- Sits inside a lifting vest at the breastbone and passes the user's weight from two screws into two straps.
- Datum: midway between the screws, which are M6 and stand 15 above and 15 below it.
- Straps: 38 wide and 2 thick, centred 23 to each side. Each loops through the plate below the screws and runs down to the waist belt.
- Load: 981 N in all, if the user's legs give way, shared by both straps and pulling downward.
- A foam pad covers the side toward the body, from the top edge down to the slots. The other side bears on two steel eyelets round the screws, 10 across, which hold it 2 off the cloth and so leave room for the straps.
- Sweat and washing.
- It must not cut the straps.
- 20 a year.

Each strap needs a slot to hang in and a bar to pull on. The slots are 40 × 6, which passes a 38 strap lying flat, and they sit just below the lower screw. Under them runs a bar 10 high.

With half of 981 N spread over the 40 span, the bar bends under 490 N × 40 mm / 8 = 2.5 Nm. At 4 thick that would be 37 MPa with square edges; the rounded ones make it about 42, far below what 304 stands. I keep the 4 so that the strap has some thickness to turn round.

The outline is 96 × 68 with 6 mm corners. It leaves 5 outside each slot and 6 between them. Two 6.6 holes take the screws.

Stainless steel needs no coating that a moving strap could wear off. The plate is laser-cut, and tumbling alone takes off the burrs but leaves the edges nearly square, which can cut the straps. The edges of both slots and of the outline are therefore rounded to 1.5 on both faces. The bars need this top and bottom, over the slots' full length; round the rest it spares the straps' sides and the vest's cloth. At 20 a year the edges can be filed, about 1 m on each plate, before the tumbling.

The part in CadQuery (millimetres):

```python
"""Anchor plate. Inside the vest; the two lift straps hang in its slots, so the cloth's holes carry nothing"""

import cadquery as cq

HANDS = (-1, 1)
WEBBING = 38
LIFT_STRAP_Y = 23
ANCHOR_T = 4
ANCHOR_BAR = -34
ANCHOR_EDGE = 1.5  # a square edge would cut the straps

CLEAR = {3: 3.4, 4: 4.5, 5: 5.5, 6: 6.6, 8: 9, 10: 11, 12: 12.5}

CHEST_SCREWS = [(0, -15), (0, 15)]
ANCHOR_HALF = LIFT_STRAP_Y + WEBBING / 2 + 6

bottom, top = ANCHOR_BAR - 10, 24

plate = (
    cq.Workplane("YZ")
    .center(0, (bottom + top) / 2)
    .rect(2 * ANCHOR_HALF, top - bottom)
    .extrude(ANCHOR_T)
    .edges("|X")
    .fillet(6)
)

slots = (
    cq.Workplane("YZ")
    .pushPoints([(hand * LIFT_STRAP_Y, ANCHOR_BAR + 3) for hand in HANDS])
    .rect(WEBBING + 2, 6)
    .extrude(ANCHOR_T)
    .edges("|X")
    .fillet(1)
)
plate = plate.cut(slots)

# the slots' and the outline's edges on both faces, but not the screws' holes
plate = plate.faces("<X or >X").edges().fillet(ANCHOR_EDGE)

screw_holes = (
    cq.Workplane("YZ")
    .pushPoints(CHEST_SCREWS)
    .circle(CLEAR[6] / 2)
    .extrude(ANCHOR_T)
)

result = plate.cut(screw_holes)
```
